Design the piece that joins a robot's last wrist joint to its tool body. Take the face toward the wrist as datum. The wrist's flange is Ø70.9 and 5 mm thick, and must end flush with that face. It has ten keyholes on Ø62, every 30° except at 0° and 180°, which pass over M3 hex screws already standing in your piece. A radial M2.5 screw with a 3 mm shoulder fixes its angle at 0°, 2.5 mm below the face.

The tool body begins 11 mm below the face. It is Ø75 with an Ø54 bore, and has twelve M3 threads on Ø62 from 15° on, and a 3 mm dowel at 0° on the same circle. Wires pass through the middle. It takes 44 Nm of torque when its own joint's brake catches, or about 27 Nm of bending when the joint before it brakes; 1,000 a year, in splashes and dust.

Two screw circles of the same size have to share one ring, so they alternate: the twelve countersunk holes sit 15° from the ten M3 threads. The countersunk heads lie below the floor of the recess, and the wrist's flange can seat flat over them.

The recess is Ø71 and 5 mm deep, which leaves a 6 mm floor for the threads. On the far side a pilot Ø53.96 and 1.5 mm high centres the ring in the tool body, and a reamed hole takes the dowel. At 44 Nm each of the twelve screws would see 44 / 0.031 / 12 = 118 N, and 27 Nm of bending pulls the worst one with 2 × 27 / 0.031 / 12 = 145 N, both light for an M3.

The radial screw's slot is 0.3 mm longer along the axis than it is wide, so it sets the angle and still lets the flange seat. The bore is Ø46 for the wires. Nearly all of this is round work with drilled holes, so the ring is turned from thick 6061 tube, then milled, drilled, tapped and anodised.

The part in build123d (millimetres):

```python
"""Adapter ring."""

import math
from build123d import *

CLEAR = {2: 2.4, 2.5: 2.9, 3: 3.4, 4: 4.5}
HEAD = {2: 3.8, 2.5: 4.5, 3: 5.5, 4: 7}
COUNTERSINK = 6.9  # ISO 10642 M3
PILOT_PLAY = 0.04
TUBE_PLAY = 0.04
PIN_PLAY = 0.02
SHOULDER = {2.5: (3, 4), 3: (4, 5)}
LOCATING_FLOAT = 0.3  # the slot for that shoulder is so much longer than wide: the screw clocks a flange and lets it seat
PIN = (3, 8)  # the dowels that clock the arms' flanges and the tool body
LEAD_IN = 0.4
COUPLING_ANGLES = [30, 60, 90, 120, 150, 210, 240, 270, 300, 330]  # from the locating screw
GEAR_SINK = 1
O_RING_GAP = 1.2
SPLINE_PILOT = 1.5
SEAL_WIDTH = 4
LEDGE = 1.5
BUSH_GRIP = 2.5
STOP_NECK = (5, 17.3)
STAR_LEVEL = 15
STAR_THICK = 1.5
STAR_GAP = 0.7
CLUTCH_PLATE = 1
LINING = 0.8
LINING_LEVELS = (STAR_LEVEL - LINING, STAR_LEVEL + STAR_THICK)
PLATE_LEVELS = (LINING_LEVELS[0] - CLUTCH_PLATE, LINING_LEVELS[1] + LINING)
SPACER, BOARD = 25, 1.6
READER = (5, 6, 2)
READER_GAP = 0.6
OUTPUT_DISC = 1.4
OUTPUT_HUB = 3
TUBE_STEP = 0.4


class Module:
    """The sizes of one joint module. Its frame: z along the barrel toward the cap, x along the branch."""

    def __init__(m, **sizes):
        vars(m).update(sizes)
        m.gear_face = GEAR_SINK - m.end
        m.gear_seat = m.gear_face + m.gear_length
        m.spline_face = m.gear_face - m.spline_length
        m.flange_face = -m.mate - m.recess
        m.flange_height = m.spline_face + SPLINE_PILOT - m.flange_face
        m.carrier_height = m.gear_face + m.mate - m.spanner_gap
        m.web_top = m.gear_seat + O_RING_GAP + m.wall
        m.front_bearing = m.gear_seat + 1
        m.ledge = m.front_bearing + m.bearing[2]
        m.snap_level = m.front_bearing - m.snap_ring[1]
        m.seal_floor = m.snap_level - LEDGE
        m.hub_end = m.seal_floor - SEAL_WIDTH - 0.5
        m.wave_face = m.spline_face + 2.5
        m.wave_floor = m.wave_face + m.wave_screw[0] + 0.5
        m.shaft_front = m.wave_floor + m.wave_screw[1] / 2
        m.rear_bearing = m.plate_seat - m.plate_pilot + 0.5
        m.deck = m.plate_seat + m.plate_thick
        m.board_level = m.deck + SPACER
        m.shaft_rear = m.board_level - READER[2] - READER_GAP
        m.output_disc = m.board_level + BOARD + READER[2] + READER_GAP
        m.clip_level = m.deck + PLATE_LEVELS[1] + CLUTCH_PLATE
        m.clip_top = m.clip_level + m.clip[1]
        m.tube_d = m.tube[0] - TUBE_PLAY
        m.tube_seat = m.tube[0] - TUBE_STEP
        m.tube_rear = m.output_disc + OUTPUT_DISC + OUTPUT_HUB + BUSH_GRIP + 0.2
        m.star_tip = m.solenoid_at - STOP_NECK[0] / 2 - STAR_GAP
        m.motor_row = m.motor_plug_at[1] + m.motor_plug[0] / 2 - 2.5
        m.gear_angles = [(k + 0.5) * 360 / m.gear_screws for k in range(m.gear_screws)]
        m.plate_angles = [side * (180 / m.gear_screws + quarter) % 360 for side in (1, -1) for quarter in (0, 90)]


SMALL = Module(
    name="Small", radius=38.5, branch=37.5, blend=2, end=44, mate=54.5, face=48, rim=30.5, top=59,
    crease=(-24, -40.5, 0.6), band=4.5, band_radius=37.7,
    cap_wall=2.2, cap_roof=2.2, cap_edge=3, cap_circle=62, cap_angles=[60, 180, 300], cap_well=8, cap_floor=56.5, standoff=40,
    locating_screw=(2.5, 8),
    wall=3, rib=2.2, boss=6.2, screw=3, recess=5, flange_d=71, coupling_circle=62, coupling_screw=12, keyhole=6.8,
    spanner_gap=4.7, carrier_d=72.1, carrier_sink=3.9, output_seal=56,
    ratio=100, gear_d=70, gear_length=16.5, gear_circle=64, gear_screws=8, gear_screw=25, o_ring=56,  # size 14 hat gear
    spline_d=50, spline_length=7, spline_pilot=38, spline_circle=44, spline_screws=8, spline_screw=12,
    wave_d=35, wave_circle=13, wave_screw=(2, 8),
    bearing=(17, 26, 5), snap_ring=(27, 1.2, 1.75), shaft_seal=28, shaft_bore=9, shoulder_d=19.4, magnet_seat=21, shaft_end=16, flats=14.5,
    bearing_spring=(21.2, 25.4, 0.3),
    stator_d=50, stator_bore=31, stack=14, stack_level=-14, winding=5,
    plate_seat=8, plate_pilot=2.5, plate_thick=6, plate_d=70, plate_circle=59, plate_screw=12, lead_hole=(20.5, 7),
    clutch_d=25, shim=(17, 24), clutch_spring=(16.5, 22, 0.25), star_arm=(4, 2), clip=(15.2, 1, 2.2, 3.7),
    tube=(8, 6), tube_bearing=(8, 12, 3.5), hub_d=27, hub_boss=12, hub_circle=18.5,
    solenoid_at=20.5, motor_disc=28, output_disc_d=22, board_d=68, spacer_circle=56, spacer_angles=[40, 140, 220, 320],
    way=32, power_wire=1.6, motor_wire=1.4, slack_loop=8.5, brake_plug_at=(-8, 26.5),
    terminal=(7.6, 7, 9), terminal_at=[(22, 0, 0), (-22.5, -3, 90)],
    can_at=[(22.5, -9, 22), (-14.2, -6, 100)], motor_plug=(14, 12, 5.5), motor_plug_at=(0, -20.5, -90), motor_pins=(3.5, 1.8),  # MR30
)
TOOL_D = 75
ADAPTER, ADAPTER_BORE, ADAPTER_SCREWS = 11, 46, 12
TOOL_BORE = 54


def polar(radius, degrees):
    return radius * math.cos(math.radians(degrees)), radius * math.sin(math.radians(degrees))


def circle_of(diameter, angles):
    return [polar(diameter / 2, a) for a in angles]


def evenly(count, first=0):
    return [first + k * 360 / count for k in range(count)]


def chamfered(corners):
    """The outline through corners (r, z); a third number chamfers that corner."""
    outline = []
    for k, (r, z, *size) in enumerate(corners):
        for other in (corners[k - 1], corners[(k + 1) % len(corners)]) if size else ():
            share = size[0] / math.dist((r, z), other[:2])
            outline.append((r + (other[0] - r) * share, z + (other[1] - z) * share))
        outline += [] if size else [(r, z)]
    return outline


def section(corners):
    """Half the section of a round piece."""
    with BuildSketch(Plane.XZ) as sketch:
        with BuildLine():
            Polyline(*chamfered(corners), close=True)
        make_face()
    return sketch.sketch


def turned(corners):
    with BuildPart() as part:
        revolve(section(corners), Axis.Z)
    return part.part


def locating_place(m):
    """Where the locating screw's head bears, in a coupling's frame."""
    return Location(Plane((m.branch - 0.3, 0, -m.recess / 2), x_dir=(0, 1, 0), z_dir=(1, 0, 0)))


def locating_seat(m):
    """The locating screw's spot face, and under its head a slot along the coupling's axis."""
    size = m.locating_screw[0]
    with BuildPart() as cut:
        Cylinder(HEAD[size] / 2 + 0.1, 3, align=(Align.CENTER, Align.CENTER, Align.MIN))
        with BuildSketch():
            SlotCenterToCenter(LOCATING_FLOAT, SHOULDER[size][0], rotation=90)
        extrude(amount=-SHOULDER[size][1])
    return cut.part


def countersunk_hole(depth):
    sink = (COUNTERSINK - CLEAR[3]) / 2
    return turned([(0, 0), (COUNTERSINK / 2, 0), (CLEAR[3] / 2, -sink), (CLEAR[3] / 2, -depth), (0, -depth)])


ADAPTER_HOLES = circle_of(SMALL.coupling_circle, evenly(ADAPTER_SCREWS, 180 / ADAPTER_SCREWS))
ADAPTER_PIN = (SMALL.coupling_circle / 2, 0)
ADAPTER_PROFILE = [(SMALL.flange_d / 2, 0, LEAD_IN), (SMALL.flange_d / 2, -SMALL.recess), (ADAPTER_BORE / 2, -SMALL.recess, 0.5), (ADAPTER_BORE / 2, -ADAPTER - 1.5, 0.5),
                   ((TOOL_BORE - PILOT_PLAY) / 2, -ADAPTER - 1.5, LEAD_IN), ((TOOL_BORE - PILOT_PLAY) / 2, -ADAPTER), (TOOL_D / 2, -ADAPTER), (TOOL_D / 2, 0, 0.2)]

with BuildPart() as part:
    revolve(section(ADAPTER_PROFILE), Axis.Z)
    with Locations(*circle_of(SMALL.coupling_circle, COUPLING_ANGLES)):
        Hole(SMALL.screw / 2)
    with Locations(*[(x, y, -SMALL.recess) for x, y in ADAPTER_HOLES]):
        add(countersunk_hole(ADAPTER), mode=Mode.SUBTRACT)
    with Locations(ADAPTER_PIN):
        Hole((PIN[0] + PIN_PLAY) / 2)
    with Locations(locating_place(SMALL)):
        add(locating_seat(SMALL), mode=Mode.SUBTRACT)

result = part.part
```
